The work table of our boring machine is raised by a screw that turns in a fixed nut. We need the post that holds this nut up.

Heights are from the deck on which the post stands. The nut's shoulder sits at 246 mm. Below the shoulder the nut has a skirt, 16 mm deep with a 32.2 mm bore, that fits over the post, and two M6 set screws in the skirt stop it from turning. The screw is 24 mm in diameter. At the table's lowest position its end is 176 mm above the deck, on the post's axis. A bracket with a 32.2 mm hole steadies the post at 100 mm.

Table, knee and a heavy rail weigh about 340 kg, so the load is 340 x 9.81 = 3.3 kN downward, with 7.1 N m of twist from the screw. From 178 mm up, the lowered knee's front wall comes within 39 mm of the axis.

The seats of the table's upright ways will be machined with this post as their reference. Quantity: 150 a year.

The nut must stand on something that the screw can sink into, which makes the post a tube. It is S235, 32 mm outside and 25 mm inside, sawn to 246 mm and welded upright to the deck.

The outside diameter leaves 0.2 mm in the nut's skirt and in the bracket's hole, so both slide on. The bore leaves 0.5 mm all round the 24 mm screw, whose end comes down 70 mm below the top of the tube.

The wall of 3.5 mm has a section of 313 mm², so the load gives 3,300 / 313 = 10.5 N/mm². With so short a post, steadied at 100 mm, buckling is no concern.

There are no steps, holes or threads. The nut's set screws bear on the plain outside, and the same straight cylinder can be gauged when the way seats are milled, so that screw and ways come out in line. The top stays free of paint, because the nut seats there.

CAD program (build123d, mm):

```python
"""Lift column."""

from build123d import *

CUT = Mode.SUBTRACT
PLINTH_TOP = 135
SCREW_D = 24
COLUMN_D, COLUMN_TOP = 32, 381


def outline(points, plane=Plane.XY):
    """A polygon; a third number rounds that corner."""
    area = sum(a[0] * b[1] - b[0] * a[1] for a, b in zip(points, [*points[1:], points[0]]))
    with BuildSketch(plane) as sketch:
        Polygon(*[p[:2] for p in (points if area > 0 else points[::-1])], align=None)
        for u, v, radius in (p for p in points if len(p) == 3):
            fillet(sketch.vertices().sort_by_distance((u, v, 0))[0], radius)
    return sketch.sketch


def turned(profile, mode=Mode.ADD):
    """A body of revolution about z through (diameter, z), closed along the axis."""
    points = [(0, profile[0][1]), *[(d / 2, *rest) for d, *rest in profile], (0, profile[-1][1])]
    revolve(outline(points, Plane.XZ), Axis.Z, mode=mode)


def stepped(start, *steps, edge=0, mode=Mode.ADD):
    """Diameters along z, each (diameter, z of its end); edge chamfers both ends."""
    profile = [p for (d, z), z0 in zip(steps, [start, *[s[1] for s in steps]]) for p in ((d, z0), (d, z))]
    if edge:
        (d0, z0), (d1, z1), grow = profile[0], profile[-1], 2 * edge * (1 if mode == CUT else -1)
        profile = [(d0 + grow, z0), (d0, z0 + edge), *profile[1:-1], (d1, z1 - edge), (d1 + grow, z1)]
    turned(profile, mode)


high = COLUMN_TOP - PLINTH_TOP
with BuildPart() as part:
    stepped(0, (COLUMN_D, high))
    stepped(0, (SCREW_D + 1, high), mode=CUT)

result = part.part
```
